The closed steel hull of a tracked robot opens only at the top, and this piece frames that opening. Measure from the hull's centre line and the inner face of its tail wall. The side walls' inner faces are at 145 mm to each side, and a folded lip of the front wall lies under the piece from 511 to 525 mm.

A sheet cover on a soft seal is held by eight M6 screws at 115 mm to each side, 25, 99, 299 and 499 mm from the tail. The six front ones also hold the rails that carry the upper body, and pull with up to 150 N each when the robot brakes. Nobody can reach under them once the cover is on. A 190 mm wide battery strap must pass through the opening. Ten are needed a year, for wet, muddy use.

The screws can't have loose nuts, so the frame itself must hold their threads. I make it 6 mm thick, which gives an M6 screw one diameter of thread. The 150 N is small against that; the thickness is there for tightening the screws.

S235 welds to the hull's steel walls and closes the seam against water. The outline, 290 × 525 mm, fills the space between the walls.

The opening is 200 × 498 mm, which passes the 190 mm strap. It leaves bands 45 mm wide at the sides, where the screws are, but only 14 mm at the front and 13 mm at the tail, where there are none. The front band ends level with the folded lip beneath it. Corners of 10 mm radius avoid sharp notches.

One flat laser-cut piece keeps the sealing face free of joints. The eight holes are tapped right through.

The model, in OpenSCAD:

```openscad
// Hull rim. x = 0 is the hull's centre line and z = 0 the underside. The tail wall's inner face is at y = 309, and the front lies toward -y.

$fn = 96;

HULL_X = 150;
SIDE_T = 5;
BELLY_T = 3;
RIM_T = 6;
BROW_Y = -218;
TAIL_Y = 312;
HATCH_X = 100;
HATCH_FROM = -202;
HATCH_TO = 296;
HATCH_R = 10;
RAIL_X = 115;
RAIL_SCREWS = [-190, 10, 210];
TAIL_SCREW_Y = 284;
COVER_SCREWS = [for (y = concat(RAIL_SCREWS, [TAIL_SCREW_Y]), side = [-1, 1]) [side * RAIL_X, y]];
inset = 0;
hole = 6;
thick = RIM_T;

front = BROW_Y + 2;
rear = TAIL_Y - BELLY_T;
half_x = HULL_X - SIDE_T - inset;

module hatch() {
    offset(r = HATCH_R)
        translate([-HATCH_X + HATCH_R, HATCH_FROM + HATCH_R])
            square([2 * (HATCH_X - HATCH_R), HATCH_TO - HATCH_FROM - 2 * HATCH_R]);
}

module band() {
    linear_extrude(height = thick)
        difference() {
            translate([-half_x, front])
                square([2 * half_x, rear - front]);
            hatch();
            for (p = COVER_SCREWS)
                translate(p)
                    circle(d = hole);
        }
}

band();
```
